Under a drone's left boom hangs a keel with the battery and a circuit board, and this part closes its bottom and both flanks against spray and grass, yet must come off downward for service; 100 a year. With X aft, Y from the boom's centre and Z up from the base line, it spans from the nose cap's edge at X 177 to the tail cap's at X 726, below a boom floor at Z 189, round inner frames 77.4 mm wide whose undersides are at Z 59.3 with 3.7 mm corners. M4 leg screws pass up at X 189 and 714, Y ±10, where legs press up with 250 N, M3 screws enter both flanks at those X and Z 180, and the outer flank, toward -Y, has to show an 11 mm button at X 471 and an 11 mm high display from X 498 to 539, both at Z 171, and let the board's warm air out near X 620.

Something that drops off downward over straight frames wants to be an open trough. I cut it flat from 1.2 mm ASA and bend it hot over a form, with 5 mm outside corners. ASA stands weather and takes paint, and the holes are all cut while the sheet is flat.

The trough is 80 mm wide and 547.4 mm long, so it stops 0.1 mm short of the nose cap and 1.5 mm short of the tail cap. Its flanks end 0.1 mm under the boom's floor.

At X 189 the trough is held fast. Two 5 mm holes in the bottom pass the leg screws; there the sheet is simply squeezed between leg and frame. Two 3.8 mm holes in the flanks take the M3 screws.

From there it is free to grow rearward in the sun. Per metre and kelvin, ASA grows some 0.072 mm more than the aluminium tray that holds the frames apart; over the 525 mm between the screws and 30 K that is 1.1 mm. Round flank holes at both ends would give only 0.8 mm, and gaps of 0.1 mm at the caps 0.2 mm in all, so the trough would press on the caps or its flanks bow out. That is why the rear end has its 1.5 mm gap, and why the four holes at X 714 are slots along X with 1.5 mm of room each way: 6 x 3.8 mm in the flanks, with nylon-patch screws stopped just short of tight, as liquid threadlocker can crack ASA, and 11 x 8.5 mm in the bottom, round 8 mm spacers 1.3 mm thick that keep the leg's grip off the sheet.

The rear gap lies over an opening in each flank of the inner frame, from X 711 to 731 and Z 103 to 139, by which spray and grass would get in. I ask the frame's designer to close both with a 1.2 mm wall, flush with the frame's outside. Higher up, from Z 172 to 187, the gap also lies over a latch recess in each flank of that frame, which holds no latch at this end and runs aft into the tail cap. I ask for a plug glued into each, flush as well.

The outer flank has a 13 mm hole for the button and a 43 x 13 mm window for the display, each 1 mm clear all round. A second window of the same size, from X 600 to 643, vents the board. It sits high on the flank, where warm air collects.

CAD program (build123d, mm):

```python
"""Left keel skin."""

from functools import cache
from build123d import *

AXIS_Z = 215                        # booms, main spar and tail tubes
KEEL_SKIN = 1.2
BOOM_RISE = 26
FLOOR_Z, ROOF_Z = AXIS_Z - BOOM_RISE, AXIS_Z + BOOM_RISE
KEEL_HALF, KEEL_Z, KEEL_R, KEEL_TOP = 40, 58, 5, FLOOR_Z - 0.1
LEG_X = (189, 714)
LEG_SCREWS = [(0, -10), (0, 10)]
KEEL_LAP = 12                       # of skin and of cap on a keel frame
KEEL_X = (LEG_X[0] - KEEL_LAP, LEG_X[1] + KEEL_LAP)
KEEL_FLOAT = 1.5                    # at the skin's rear end, and each way at its rear screws, for its growth with heat
FLANK_SCREWS = [(x, 180) for x in LEG_X]      # x and z; hold the keel skin
GAUGE_Z, BUTTON_X, GAUGE_X, KEEL_VENT_X = 171, 471, (497, 540), (600, 643)      # in the outer flank, between the rotors' discs
PACK_Z = 72


def patch(xs, ys, radius=0.0):
    """A rectangle between two x and two y."""
    with BuildSketch() as outline:
        with Locations((sum(xs) / 2, sum(ys) / 2)):
            Rectangle(abs(xs[1] - xs[0]), abs(ys[1] - ys[0]))
        if radius:
            fillet(outline.vertices(), radius)
    return outline.sketch


def about(middle, size):
    return middle - size / 2, middle + size / 2


def keel_section(depth, top=KEEL_TOP):
    """Across the keel, at a depth under its surface; y and z are the sketch's axes."""
    with BuildSketch() as section:
        add(patch(about(0, 2 * (KEEL_HALF - depth)), (KEEL_Z + depth, top)))
        fillet(section.vertices().group_by(Axis.Y)[0], KEEL_R - depth)
    return section.sketch


@cache
def keel_windows():
    """In the outer flank: power button, charge gauge and the board's vent."""
    with BuildSketch() as windows:
        with Locations((BUTTON_X, GAUGE_Z)):
            Circle(6.5)
        add([patch(xs, about(GAUGE_Z, 13), 4) for xs in (GAUGE_X, KEEL_VENT_X)])
    return windows.sketch


@cache
def leg_holes():
    with BuildSketch() as holes:
        with Locations((LEG_X[0], 0)), Locations(*LEG_SCREWS):
            Circle(2.5)
        with Locations((LEG_X[1], 0)), Locations(*LEG_SCREWS):
            SlotOverall(8 + 2 * KEEL_FLOAT, 8.5)      # round 8 mm spacers, 1.3 thick, that bear the leg
    return holes.sketch


@cache
def flank_holes():
    with BuildSketch() as holes:
        with Locations(FLANK_SCREWS[0]):
            Circle(1.9)
        with Locations(FLANK_SCREWS[1]):
            SlotOverall(3 + 2 * KEEL_FLOAT, 3.8)      # its screws stop just short of tight
    return holes.sketch


@cache
def make_right_keel_skin():
    """Comes off downward after the legs, and lays the boom board open."""
    with BuildPart() as skin:
        with BuildSketch(Plane.YZ.offset(KEEL_X[0] + 0.1)):
            add(keel_section(0))
            add(keel_section(KEEL_SKIN, ROOF_Z), mode=Mode.SUBTRACT)
        extrude(amount=KEEL_X[1] - KEEL_X[0] - 0.1 - KEEL_FLOAT)
        extrude(Plane.XZ * keel_windows(), amount=-KEEL_HALF, mode=Mode.SUBTRACT)
        extrude(Plane.XZ * flank_holes(), amount=KEEL_HALF, both=True, mode=Mode.SUBTRACT)
        extrude(leg_holes(), amount=PACK_Z, mode=Mode.SUBTRACT)
    return skin.part


part = make_right_keel_skin()

with BuildPart() as image:
    add(part.mirror(Plane.XZ))

result = image.part
```
